When a turntable overruns its station, a shock absorber catches it, and this part holds the absorber inside a steel pedestal. The absorber has an M45 x 1.5 barrel and is gripped between two nuts 52 mm across flats. From its axis, the pedestal's wall is 43 mm to one side and the underside of its top plate 95 mm above; both are steel. A gear wheel turns on the other side and leaves 50 mm free. The blow is 11 kN along the absorber's axis. Forty are needed a year.

An 11 kN blow square to a plate calls for thickness and for support on two edges. The bracket is a flat piece of 20 mm S235, laser cut to 78 by 130 mm and welded to both the wall and the top plate.

The hole is 45.5 mm, so the threaded barrel slips through and the nuts set its position. The free edges lie 35 mm from the axis: the nuts' corners reach 30 mm, so they bear fully, and the plate stays clear of the wheel.

Even if the wall's weld carried everything, the bending stress there would be 11,000 × 43 / (130 × 20² / 6) = 55 MPa, well under the steel's yield of 225 MPa at this thickness. The second weld adds stiffness. No bend or machining is needed.

The model, in FreeCAD:

```python
"""Stop bracket. It is welded to a wall and to the top plate; x is the distance from the table's axis."""

import FreeCAD as App
import Part
from FreeCAD import Vector


def rectangle(x0, y0, x1, y1):
    return [(x0, y0), (x1, y0), (x1, y1), (x0, y1)]


PILOT = 4  # the gear wheel is centred so deep on its spindle
SKID = (80, 120, 4)
SKID_LOW = 50
SKID_TOP = SKID_LOW + SKID[1]
SEAT_T = 20


def plate(points, t, *holes):
    """A flat piece on z = 0, cut to the points."""
    corners = [Vector(x, y, 0) for x, y in points]
    flat = Part.Face(Part.makePolygon(corners + corners[:1])).extrude(Vector(0, 0, t))
    for hole in holes:
        flat = flat.cut(hole)
    return flat


def through(t, spot, d):
    return Part.makeCylinder(d / 2, t, Vector(*spot, 0))


PEDESTAL = 520
PEDESTAL_WALL = 10
PEDESTAL_H = 370
PLATE_T = 20
PEDESTAL_LOW = SKID_TOP + SEAT_T + PLATE_T
TOP_Z = PEDESTAL_LOW + PEDESTAL_H + PLATE_T
SLEW_H = 35
RING_T = 11
SLEW_Z = TOP_Z + RING_T
SPINDLE_LOW = -90
WHEEL_T = 40
WHEEL_Z = SLEW_Z + SLEW_H + SPINDLE_LOW + PILOT - WHEEL_T
ABSORBER = (45, 95)
STOP_R = 207
STOP_T = 20
STOP_Z = WHEEL_Z - 35

result = plate(rectangle(STOP_R - 35, -35, PEDESTAL / 2 - PEDESTAL_WALL, TOP_Z - PLATE_T - STOP_Z), STOP_T, through(STOP_T, (STOP_R, 0), ABSORBER[0] + 0.5))
Part.show(result)
```
